Needed: the anticlockwise propeller of a 400 g camera quadcopter with four rotors, 100,000 a year. Beginners will break it and replace it by hand. Heights are from the motor's mounting face, on the motor axis, in mm.

- The nearest rotor axis is 148 away, and both propellers are the same size. Keep the diameter under 145.
- The blade tips pass over the craft's body, which rises to about 23 there.
- Thrust is about 1 N in hover and 2.5 N at most, at up to 12,700 rpm.
- The seat's top face is at 20.2. Its central pin is 3.2 diameter, up to 28.0, on a 4.2 shoulder that ends at 24.0.
- Two opposite hooks on the seat span radii 4.85 to 6.55 and 70° each. Their noses run from 23.6 to 25.4, with barbs 0.6 deep at the tips. They point anticlockwise, seen from above, and a gap of 31.6° between each hook's post and barb takes a ledge of the hub.
- The hub goes on with a 1.0 press and a 44° twist, clockwise from above, and lifts behind the barbs.
- A spring of 5.6 diameter pushes up against the hub at 25.0 with 4.4 N.
- Dry use, 0 to 40 °C.

A large disc saves power in hover, so the diameter is 142 mm, which leaves about 6 mm to the next propeller. Glass-filled PP is light and gives in a knock better than a more brittle plastic would. Injection moulding forms blades and hub in one piece.

The two blades twist from about 25 degrees at the root to 10 at the tip, because the tip moves fastest: 94 m/s at 12,700 rpm. They are up to 17.6 mm wide in plan and thin from 1.6 to 0.95 mm. The edges are 0.7 mm thick.

The hub is 16 mm across. Inside it are two ledges, 1.6 mm thick and 29.5 degrees wide, which the seat's hooks reach over. Two curved slots in the crown let the mould shape the ledges from above, so it needs no slides. Pockets beside the ledges give the hooks room to enter and swing. A 3.3 mm bore runs on the pin, and a recess takes the spring.

The width of the ledges is set by the gap of 31.6 degrees between the hooks' posts and barbs. Draft widens them to about 29.9 degrees at the top, which leaves at least 0.13 mm of play, and moulded parts vary by about 0.05 mm. Ledges of 31 degrees would widen to about 31.4 and leave at most 0.03 mm. A ledge that jams there does not lift behind the barbs, and the propeller can come off. The 1.5 degrees between the two widths are taken off the barb's side only. Taken off both sides, they would let the hub turn further onto the posts, and the hooks' tips would clear the ends of their pockets by only about 0.02 mm as the hub lifts.

The model, in build123d:

```python
"""Propeller A."""

from functools import cache
from math import acos, cos, degrees, radians, sin, tan
from build123d import *

DRAFT = 1.0
PIN_DRAFT = 0.6
PLAY, LEAD_IN = 0.1, 0.4
SHUT_OFF = 3.0  # the lean of an edge along which one half of the mould shuts on the other
HUB_R = 8.0
HUB_SOLE = 22.0
HUB_RIM = 28.3
HUB_TOP = 29.5
HUB_FLOOR = 25.0
HUB_BORE, SLOT_IN, SLOT_OUT, SLOT_ANGLE = 3.3, 4.7, 6.7, 57
LEDGE_TOP = 23.6
LEDGE_POST, LEDGE_ANGLE = -15.5, 29.5  # the face that the hook's post drives, and the width from there toward the barb
HOOK_BACK = -43
HUB_TWIST = 44
HUB_SPRING_D = 5.6
PROP_R = 71.0
BLADE_ROOT = 3.5
BLADE_EDGE = 0.7
TIP_CORNER = 1.2
BLADE = [(4.4, 27.3, -5.2, 22.9, 1.6), (4.6, 27.5, -9.6, 21.6, 1.6), (5.0, 27.6, -12.2, 21.3, 1.45), (5.0, 27.6, -12.6, 21.9, 1.3), (4.7, 27.5, -11.0, 23.0, 1.2),
         (4.3, 27.4, -8.7, 24.0, 1.1), (3.9, 27.3, -6.6, 24.8, 1.05), (3.4, 27.1, -5.1, 25.3, 1.0), (3.0, 26.9, -4.2, 25.6, 0.95)]


def moved_in(points, insets):
    """The corners of an anticlockwise polygon, each drawn in by its inset."""
    out = []
    for k, (p, inset) in enumerate(zip(points, insets)):
        here = Vector(*p[:2])
        before, after = (here - Vector(*points[k - 1][:2])).normalized(), (Vector(*points[(k + 1) % len(points)][:2]) - here).normalized()
        out.append(here + Vector(0, 0, 1).cross(before + after) * (inset / (1 + before.dot(after))))
    return out


def joined(arcs):
    """A closed wire through corners (one point) and arcs (three), with straight runs between."""
    edges = []
    for arc, following in zip(arcs, arcs[1:] + arcs[:1]):
        edges += [Edge.make_three_point_arc(*arc)] if len(arc) == 3 else []
        edges.append(Edge.make_line(arc[-1], following[0]))
    return Wire(edges)


def corners(points):
    """A polygon of (x, y) or (x, y, corner radius)."""
    if sum(a[0] * b[1] - a[1] * b[0] for a, b in zip(points, points[1:] + points[:1])) < 0:
        points = points[::-1]

    def wire(inset):
        spots, arcs = moved_in(points, [inset] * len(points)), []
        for k, (p, here) in enumerate(zip(points, spots)):
            back, on = (spots[k - 1] - here).normalized(), (spots[(k + 1) % len(spots)] - here).normalized()
            if len(p) == 2:
                arcs.append([here])
                continue
            radius, half = max(p[2] + (inset if back.cross(on).Z > 0 else -inset), 0.3), acos(back.dot(on)) / 2
            arcs.append([here + back * (radius / tan(half)), here + (back + on).normalized() * (radius / sin(half) - radius), here + on * (radius / tan(half))])
        return joined(arcs)
    return wire


def disc(x, y, d):
    return lambda inset: Wire.make_circle(d / 2 - inset, Plane((x, y, 0)))


def discs(points, d):
    return [disc(x, y, d) for x, y in points]


def sector(x, y, r0, r1, middle, angle):
    """A part of a ring about (x, y)."""
    def wire(inset):
        arcs = []
        for r, way in ((r1 - inset, 1), (r0 + inset, -1)):
            half = way * (radians(angle / 2) - inset / r)
            arcs.append([Vector(x + r * cos(radians(middle) + a), y + r * sin(radians(middle) + a)) for a in (-half, 0, half)])
        return joined(arcs)
    return wire


def tapered(outline, z0, z1, inset=0.0, draft=DRAFT):
    return Solid.make_loft([outline(inset).moved(Pos(0, 0, z0)), outline(inset + abs(z1 - z0) * tan(radians(draft))).moved(Pos(0, 0, z1))], True)


def pad(outlines, z0, z1, inset=0.0, draft=DRAFT, within=None, mode=Mode.ADD):
    solids = [tapered(o, z0, z1, inset, draft) for o in (outlines if isinstance(outlines, list) else [outlines])]
    add([s for solid in solids for s in (solid & within).solids()] if within else solids, mode=mode)


def pocket(outlines, z0, z1, inset=0.0, draft=DRAFT):
    pad(outlines, z0, z1, inset, draft, mode=Mode.SUBTRACT)


def keep(outline, z0, z1, inset=0.0, draft=DRAFT):
    pad(outline, z0, z1, inset, draft, mode=Mode.INTERSECT)


def holes(points, d, z0, z1):
    pocket(discs(points, d), z0, z1, draft=0)


def lead_in(x, y, d, z, way, size=LEAD_IN):
    """The cone that chamfers a bore's mouth at z; way: 1 if the bore runs up from there."""
    return tapered(disc(x, y, d + 2 * size + 0.2), z - way * 0.1, z + way * (size + 0.1), draft=45)


def blade_line(row, k):
    """The kth of seven points along the chord, from the leading edge: y, camber z, half thickness."""
    lead_y, lead_z, trail_y, trail_z, thick = row
    t, full = ((0, 0), (0.07, 0.62), (0.2, 0.95), (0.4, 1), (0.62, 0.88), (0.84, 0.55), (1, 0))[k]
    arch = 0.16 * (lead_y - trail_y) * t * (1 - t)
    return lead_y + t * (trail_y - lead_y), lead_z + t * (trail_z - lead_z) + arch, (BLADE_EDGE + (thick - BLADE_EDGE) * full) / 2


def blade_stations():
    return [(BLADE_ROOT + k * (PROP_R - BLADE_ROOT) / (len(BLADE) - 1), [blade_line(row, j) for j in range(7)]) for k, row in enumerate(BLADE)]


def opposite(start, end, inset=0.0, r0=SLOT_IN, r1=SLOT_OUT):
    """Two sectors of the bayonet's ring, half a turn apart."""
    return [sector(0, 0, r0 + inset, r1 - inset, a + (start + end) / 2, end - start) for a in (0, 180)]


def crown_slots():
    """The mould reaches through them to form the ledges; the end toward the hook's entry leans."""
    half, rise = SLOT_ANGLE / 2, HUB_TOP - LEDGE_TOP
    lean, flare = degrees(rise * tan(radians(SHUT_OFF)) / SLOT_IN), rise * tan(radians(PIN_DRAFT))
    return [Solid.make_loft([foot(0).moved(Pos(0, 0, LEDGE_TOP)), mouth(-flare).moved(Pos(0, 0, HUB_TOP))], True) for foot, mouth in zip(opposite(lean - half, half), opposite(-half, half))]


@cache
def make_propeller_a():
    """Turns anticlockwise, seen from above."""
    sections = []
    for r, line in blade_stations():
        back, face = ([Vector(r, y, z + s * half) for y, z, half in line] for s in (1, -1))
        steps = [(line[0][0] - y) / (line[0][0] - line[-1][0]) for y, _, _ in line]
        sections.append(Face(Wire([Edge.make_spline(back, parameters=steps), Edge.make_line(back[-1], face[-1]), Edge.make_spline(face, parameters=steps), Edge.make_line(face[0], back[0])])))
    with BuildPart() as blade:
        loft(sections)
        lead_y, _, trail_y, *_ = BLADE[-1]
        keep(corners([(0, -30), (PROP_R - 20, -30), (PROP_R - 4, trail_y - 0.6), (PROP_R - PLAY, trail_y + 0.2, TIP_CORNER), (PROP_R - PLAY, lead_y - PLAY, TIP_CORNER), (PROP_R - 4, lead_y + 0.5), (0, 30)]), HUB_SOLE - 2, HUB_TOP, draft=0)
    with BuildPart() as prop:
        with BuildSketch(Plane.XZ):
            with BuildLine():
                Polyline((SLOT_IN - 0.4, HUB_TOP), (0, HUB_TOP), (0, HUB_SOLE), (HUB_R, HUB_SOLE), (HUB_R - 0.07, HUB_RIM), (HUB_R - 0.5, HUB_RIM + 0.35))
                RadiusArc((HUB_R - 0.5, HUB_RIM + 0.35), (SLOT_IN - 0.4, HUB_TOP), -9)
            make_face()
        revolve(axis=Axis.Z)
        with PolarLocations(0, 2):
            add(blade.part)
        # room for a hook to enter and swing, and for its barb beyond the ledge; the rest is cored
        entry, rib = HOOK_BACK - HUB_TWIST - 1.5, SLOT_ANGLE / 2 - 0.2
        for start, end in ((entry, LEDGE_POST), (LEDGE_POST + LEDGE_ANGLE, rib), (rib + 11, entry + 169)):
            pocket(opposite(start, end), HUB_SOLE - 0.2, HUB_RIM - 0.7, draft=PIN_DRAFT)
        add(crown_slots(), mode=Mode.SUBTRACT)
        pocket(disc(0, 0, HUB_SPRING_D + 0.5), HUB_FLOOR, HUB_SOLE - 1, draft=-PIN_DRAFT)
        holes([(0, 0)], HUB_BORE, HUB_SOLE, HUB_TOP)
        add(lead_in(0, 0, HUB_BORE, HUB_TOP, -1, 1), mode=Mode.SUBTRACT)
    return prop.part


result = make_propeller_a()
```
